- Drives the rod of a diaphragm pump through a 6 mm stroke. One sits at each end of the motor shaft, 180° apart: 6,000 a year for 3,000 pumps.
- Datum: shaft axis, in the rod's mid-plane; outward is plus.
- Shaft: 12 mm, with a 15 mm shoulder at −6 mm. A flat, 5.5 mm from the axis, runs outward from +9 mm. The flats at both ends face the same way.
- Rod bearing: 25 mm bore, 12 mm wide, centred on the mid-plane, 80 g. Its inner ring is 32 mm outside. The rod's eye, 56 mm across, reaches out to +8 mm.
- Load: 243 N along the rod at 1,450 rpm, up to eight hours a day.
- Balance: offset at least this part's own eccentric mass and the bearing's.
- Room: 35 mm round the axis, from −6 to +30 mm.

A 6 mm stroke needs a throw of 3 mm. In a 25 mm journal that leaves 12.5 − 3 − 6 = 3.5 mm of steel at the thin side.

Journal, step and counterweight share one axis, so they are turned together from 50 mm bar in free-cutting steel. The bore is then made 3 mm off centre, and the journal is ground for the bearing's press fit.

The step is 30 mm across, so it bears only on the 32 mm inner ring. Its 3 mm length keeps the counterweight 1 mm clear of the rod's eye.

The counterweight is 12 mm thick and cut flat on the throw side. Before boring, its 127 g lie 3.7 mm opposite the throw: 470 g mm. Journal and step use up about 180; the remaining 290 covers the bearing's 80 × 3 = 240.

An M6 set screw bears on the flat, square to the throw, so the same part on both ends gives opposed cranks.

The model, in OpenSCAD:

```openscad
// Eccentric. With its counterweight. The set screw stands square to the throw, so that like flats give opposed cranks.

$fn = 96;

THROW = 3;
SHAFT_D = 12;
BEARING_W = 12;
JOURNAL_D = 25.01;
STEP_D = 30;
STEP_L = 3;
WEIGHT_D = 50;
WEIGHT_T = 12;
WEIGHT_CUT = 10.5;
WEIGHT_AT = BEARING_W / 2 + STEP_L;

half = BEARING_W / 2;
end = WEIGHT_AT + WEIGHT_T;
eps = 0.01;

difference() {
    translate([THROW, 0, 0])
        rotate_extrude()
            polygon([
                [0, -half], [JOURNAL_D / 2 - 0.5, -half], [JOURNAL_D / 2, 0.5 - half], [JOURNAL_D / 2, half], [STEP_D / 2, half],
                [STEP_D / 2, WEIGHT_AT], [WEIGHT_D / 2, WEIGHT_AT], [WEIGHT_D / 2, end], [0, end]
            ]);

    translate([WEIGHT_CUT, -WEIGHT_D / 2, WEIGHT_AT - 0.5])
        cube(WEIGHT_D);

    // Shaft bore
    translate([0, 0, -half - eps])
        cylinder(d = SHAFT_D, h = end + half + 2 * eps);

    // Set screw, from the bore out along +y
    translate([0, 0, WEIGHT_AT + WEIGHT_T / 2])
        rotate([-90, 0, 0])
            cylinder(r = 3, h = WEIGHT_D);
}
```
